Each phase of a 600 V surge arrester needs a fuse element that carries a lightning surge of 11,000 A²s unharmed, yet melts when the phase shorts on a supply of up to 200 kA. From the centre of a 7.8 x 1 mm slot in the board's top face, where its lower end is soldered, the upper end must reach the vertical face of a 10 mm wide terminal 15.6 mm away, and be soldered there between 28 and 35 mm above the board. It lies in dry quartz sand in a chamber about 24 mm wide or more, carries only 1 mA in normal service, and is needed 150,000 times a year.

The surge sets a lower limit for the melting section. Copper melts at about 75,000 A²s per mm⁴, so 0.9 mm² holds to 0.9² x 75,000 = 61,000 A²s, over five times the surge.

I punch that section into a strip of 9 x 0.3 mm: each row of three 2 mm holes leaves 3 mm of width. Five rows, 4.5 mm apart, give five arcs in series, with sand round each to cool it.

Between its two soldered ends the strip slopes for 27 mm, at 35 degrees from upright, which is longer than a direct step across and leaves room for all the rows. The top 8 mm stands upright again and laps flat on the terminal.

At the bottom a 7 mm tongue enters the slot, and a shoulder on each side stops on the board and sets the height. A progressive die makes holes, outline and bends; silver plating keeps the strip solderable.

The model, in FreeCAD:

```python
"""Fuse strip. Its shoulders stand on the board's top, z = 0; its upper end lies on the terminal."""

from math import radians, tan
import FreeCAD as App
import Part
from FreeCAD import Vector

TAIL = 3
BLADE_T, BLADE_H, BLADE_Y = 0.8, 7, 30
LINE_FOOT_H = 28
FUSE_W, FUSE_T, FUSE_R, FUSE_LEAN = 9, 0.3, 0.6, 35
FUSE_Y = 14
FUSE_FOOT_H = 5
FUSE_TONGUE = 7
FUSE_HOLE, FUSE_HOLES, FUSE_ROWS, FUSE_ROW_PITCH = 2, 3, 5, 4.5
FUSE_H, FUSE_RUN = LINE_FOOT_H + BLADE_H, BLADE_Y - FUSE_Y - (BLADE_T + FUSE_T) / 2

rise = FUSE_RUN / tan(radians(FUSE_LEAN))

# Side profile with sharp bends, half the thickness to each side of the middle line
half = FUSE_T / 2
shift = half * tan(radians(FUSE_LEAN / 2))
low_inner = Vector(0, half, FUSE_FOOT_H - shift)
low_outer = Vector(0, -half, FUSE_FOOT_H + shift)
high_inner = Vector(0, FUSE_RUN - half, FUSE_FOOT_H + rise + shift)
high_outer = Vector(0, FUSE_RUN + half, FUSE_FOOT_H + rise - shift)
profile = Part.makePolygon([
    Vector(0, half, -TAIL),
    low_inner,
    high_outer,
    Vector(0, FUSE_RUN + half, FUSE_H),
    Vector(0, FUSE_RUN - half, FUSE_H),
    high_inner,
    low_outer,
    Vector(0, -half, -TAIL),
    Vector(0, half, -TAIL),
])
fuse = Part.Face(profile).extrude(Vector(FUSE_W, 0, 0))
fuse.translate(Vector(-FUSE_W / 2, 0, 0))

# Round the bends
for radius, corners in (
    (FUSE_R, (low_inner, high_inner)),
    (FUSE_R + FUSE_T, (low_outer, high_outer)),
):
    edges = [e for e in fuse.Edges if any((e.CenterOfMass - p).Length < 1e-4 for p in corners)]
    fuse = fuse.makeFillet(radius, edges)

# Shoulders beside the tongue
notch_w = FUSE_W - FUSE_TONGUE
cutters = [
    Part.makeBox(notch_w, 2 * FUSE_T, TAIL, Vector(x - notch_w / 2, -FUSE_T, -TAIL))
    for x in (-FUSE_W / 2, FUSE_W / 2)
]

# Holes through the leaning part
slope = App.Placement(
    Vector(0, FUSE_RUN / 2, FUSE_FOOT_H + rise / 2),
    App.Rotation(Vector(1, 0, 0), 90 - FUSE_LEAN),
)
for i in range(FUSE_HOLES):
    for j in range(FUSE_ROWS):
        x = (i - (FUSE_HOLES - 1) / 2) * FUSE_W / FUSE_HOLES
        y = (j - (FUSE_ROWS - 1) / 2) * FUSE_ROW_PITCH
        hole = Part.makeCylinder(FUSE_HOLE / 2, 2 * FUSE_T, Vector(x, y, -FUSE_T))
        cutters.append(hole.transformed(slope.toMatrix()))

result = fuse.cut(cutters)
Part.show(result)
```
